- Carries one jaw of a robot's gripper along its rail; 40 mm of travel toward the gripper's axis. 600 a year.
- Datum, jaws open: x = 0 and y = 0 on the gripper's axis, z from the tool face. The rail runs along y at x = 19.5.
- Below: two carriages, centres at y = 3.5 and 38.5, tops at z = 84, each with four M3 threads, 15 × 10 mm.
- Above: a 5 mm thick rack lies at z = 93, held by one M3 screw over each carriage's centre.
- The jaw sits at z = 100 on four M4 screws, 9 × 15 mm, centred at (22, 67). It has a step 1.5 mm deep that needs a square face at y = 55.
- On the axis turns a pinion: hub 16 mm across, from z = 86; teeth 26 mm across, from z = 93.5 to 98.
- Around: the bed's pocket. Its side wall stands at x = 32, up to z = 98.5; its end walls, from y = ±53 outward, reach z = 83.5, and the slider runs out over them.
- Load: 33 N at the fingertip, z = 229; 171 N at stall.

At stall the finger tips the slider with 171 N × 145 mm = 25 N m. The rack's pull, 12 mm above the carriages, takes back 2 N m. Over carriages 35 mm apart the remaining 23 N m become about 650 N up on one and down on the other, so the slider must be one stiff piece across both.

It is milled from 6061-T6: a plate 90 × 22.6 × 9 mm with a foot 16 mm high at the jaw's end. Even if the full 25 N m reached the weakened row of carriage screws, the stress would be about 155 MPa, against some 240 at yield.

The width leaves 0.2 mm to the pinion's hub and 1.2 mm to the bed's side wall. The foot starts at y = 55, so when closed it stands at 15, clear of the teeth's 13 mm radius; its front face also squares the jaw. Eight counterbored holes sink the carriage screws below the rack. The rack's two M3 threads and the jaw's four M4 threads go right through.

CAD program (build123d, mm):

```python
"""Slider."""

import math
from dataclasses import dataclass
from build123d import *

PITCH = {2: 0.4, 2.5: 0.45, 3: 0.5, 4: 0.7, 5: 0.8, 6: 1, 8: 1.25}
CLEAR = {2: 2.4, 2.5: 2.9, 3: 3.4, 4: 4.5, 5: 5.5, 6: 6.6, 8: 9}
BED_Z = 68
BED_FLOOR = 6
BED_POCKET = (64, 106)
RAIL_X = 19.5
CARRIAGE_SIZE, CARRIAGE_HOLES, CARRIAGE_SPAN = (20, 29, 10), (15, 10), 35  # two MGN9C a jaw, which take the finger's moment as a pair of forces
STROKE, SLIDER_WIDTH, SLIDER_THICK, FOOT_Y = 40, 22.6, 9, 55
JAW_SCREWS = (9, 15)
JAW_SCREWS_AT = (22, 67)
JAW_Z = 100
JAW_WIDTH = 39
RAIL_Z = BED_Z + BED_FLOOR
SLIDER_Z = RAIL_Z + CARRIAGE_SIZE[2]
RACK_Z = SLIDER_Z + SLIDER_THICK
CARRIAGE_Y = (BED_POCKET[1] - CARRIAGE_SIZE[1]) / 2
CARRIAGES = (CARRIAGE_Y, CARRIAGE_Y - CARRIAGE_SPAN)


@dataclass(frozen=True)
class Holes:
    """Like holes. Each place has its origin at the mouth and z out of the piece; a tapped hole has its thread's depth."""
    places: list
    d: float
    depth: float
    tapped: bool = False
    blind: bool = False
    reamed: bool = False
    counterbore: tuple = None
    countersink: float = 0
    fine: float = 0

    pitch = property(lambda h: h.fine or PITCH[h.d])
    drill = property(lambda h: round(h.d - h.pitch, 2) if h.tapped else round(h.d - 0.2, 1) if h.reamed else h.d)
    drill_depth = property(lambda h: h.depth + (3 * h.pitch if h.tapped else 0.6) * h.blind)


FLIP = Rot(180, 0, 0)


def on_grid(size, z, down=False, centre=(0, 0)):
    return [Pos(centre[0] + x * size[0] / 2, centre[1] + y * size[1] / 2, z) * (FLIP if down else Pos()) for x, y in ((1, 1), (-1, 1), (-1, -1), (1, -1))]


def chamfered(outline):
    """An outline's corners; a third number is a chamfer of that size."""
    points = []
    for before, corner, after in zip([outline[-1], *outline], outline, [*outline[1:], outline[0]]):
        if len(corner) == 2:
            points.append(tuple(corner))
            continue
        for other in (before, after):
            share = corner[2] / math.dist(corner[:2], other[:2])
            points.append(tuple(c + share * (o - c) for c, o in zip(corner[:2], other[:2])))
    return points


def section(outline, plane=Plane.XZ):
    """The sketch of an outline; for a turned piece, of (radius, z) corners."""
    with BuildSketch(plane) as sketch:
        with BuildLine():
            Polyline(*chamfered(outline), close=True)
        make_face()
    return sketch.sketch


def drill(*groups):
    """Cuts holes in the part that is being built."""
    for holes in groups:
        r, mouth = holes.d / 2, 0.6
        if holes.counterbore:
            outline = [(holes.counterbore[0] / 2, mouth), (holes.counterbore[0] / 2, -holes.counterbore[1]), (r, -holes.counterbore[1])]
        elif holes.countersink:
            outline = [(holes.countersink / 2, mouth), (holes.countersink / 2, 0), (r, r - holes.countersink / 2)]
        else:
            outline = [(r, mouth)]
        outline.append((r, -holes.depth))
        if holes.blind:
            outline += [(holes.drill / 2, -holes.depth), (holes.drill / 2, -holes.drill_depth), (0, -holes.drill_depth - 0.3 * holes.drill)]
        else:
            outline.append((0, -holes.depth))
        cutter = revolve(section([(0, mouth), *outline]), Axis.Z, mode=Mode.PRIVATE)
        with Locations(*holes.places):
            add(cutter, mode=Mode.SUBTRACT)


SLIDER_ENDS = CARRIAGES[1] - CARRIAGE_SIZE[1] / 2, STROKE + JAW_WIDTH


def slider_holes():
    return [Holes([p for y in CARRIAGES for p in on_grid(CARRIAGE_HOLES, RACK_Z, centre=(RAIL_X, y))], CLEAR[3], SLIDER_THICK, counterbore=(5.9, 4)),
            Holes([Pos(RAIL_X, y, RACK_Z) for y in CARRIAGES], 3, SLIDER_THICK, tapped=True),
            Holes(on_grid(JAW_SCREWS, JAW_Z, centre=JAW_SCREWS_AT), 4, JAW_Z - SLIDER_Z, tapped=True)]


y0, y1 = SLIDER_ENDS
with BuildPart() as slider:
    extrude(section([(y0, SLIDER_Z), (y1, SLIDER_Z), (y1, JAW_Z), (FOOT_Y, JAW_Z), (FOOT_Y, RACK_Z), (y0, RACK_Z)], Plane.YZ.offset(RAIL_X)), SLIDER_WIDTH / 2, both=True)
    drill(*slider_holes())

result = slider.part
```
